Liquid may drip beside the sliding table of a laboratory instrument. A guard on each chamber wall must keep it off the table's rail and, on the left, out of an opening to the electronics. One part should serve both walls.

In mm, x from the housing's rear, z from the bench, distances from the wall's face:
- Opening: x 64 to 274, z 84 to 126. The table's drive block runs in it, up to z 117.
- Rail: x 90 to 350, z 68.5 to 83.5, standing out 10.
- Table's sides: 16 from the wall, up to z 117, moving along x.
- A tube rack on the table comes within 15.5 of the wall above z 123.
- A cartridge rack is lifted off the table by hand, past the guard. Its ears come within 16 of the wall.
- The door's side panels begin at x 322, above z 125; its arms pass above z 155.
- No load but wiping with 70% ethanol; ultraviolet light between runs.
- 600 a year.

A sloping eave sheds drops without touching anything that moves. I cut it from 1 mm stainless 304, which stands ethanol and ultraviolet light, and bend it once.

The upright leg is 15 mm high and lies against the wall above the opening. From it the eave falls at 30°, so liquid runs off. Drops leave its lower edge 14.3 mm from the wall, 4.3 mm beyond the rail. That edge is at z 120.7, 3.7 mm above the table's sides and the drive block, and passes below the tube rack. The sheet's upper edge reaches 14.9 mm from the wall, so the cartridge rack's ears rise past it with 1.1 mm to spare.

The guard is 264 mm long, from x 55 to x 319. It overlaps the opening by 9 mm behind and 45 mm in front, and stops 3 mm short of the door's panel. The last 31 mm of rail stay uncovered for that reason.

Three 3.4 mm holes take M3 screws. They lie 10 mm above the bend's corner, so bending does not distort them. The piece is symmetrical end to end and fits either wall.

A hand wipes along the cut edges, and left sharp they could cut it. They are broken all round by 0.2 mm before the sheet is bent.

CAD program (CadQuery, mm):

```python
"""Splash guard. x is from its middle, 187 from the housing's rear; y from the wall's face; z from the bench."""

from math import cos, radians, sin, tan
import cadquery as cq

CLEAR = {3: 3.4, 4: 4.5, 5: 5.5, 6: 6.6}
GUARD_X, GUARD_Z, GUARD_REACH, GUARD_SLOPE, GUARD_T = (55, 319), (129, 144), 14.5, 30, 1
EDGE_BREAK = 0.2  # on the cut edges, where a hand wipes

GUARD_HOLES = [(x, GUARD_Z[1] - 5) for x in (-112, 0, 112)]

(low, top), length = GUARD_Z, GUARD_X[1] - GUARD_X[0]
slope = radians(GUARD_SLOPE)
lip = low - GUARD_REACH * tan(slope)
inner = low + GUARD_T * tan(radians(90 - GUARD_SLOPE) / 2)

# The section of the bent sheet, with sharp corners
guard = (
    cq.Workplane("YZ")
    .polyline([
        (0, top),
        (0, low),
        (GUARD_REACH, lip),
        (GUARD_REACH + GUARD_T * sin(slope), lip + GUARD_T * cos(slope)),
        (GUARD_T, inner),
        (GUARD_T, top),
    ])
    .close()
    .extrude(length / 2, both=True)
)

# The bend, outside and inside
guard = guard.edges(cq.selectors.NearestToPointSelector((0, 0, low))).fillet(2 * GUARD_T)
guard = guard.edges(cq.selectors.NearestToPointSelector((0, GUARD_T, inner))).fillet(GUARD_T)

# The cut edges of both ends, the eave and the top, broken before the sheet is bent
guard = guard.faces("<X or >X or >Y or >Z").edges().chamfer(EDGE_BREAK)

holes = cq.Workplane("XZ").pushPoints(GUARD_HOLES).circle(CLEAR[3] / 2).extrude(-GUARD_T)
result = guard.cut(holes)
```
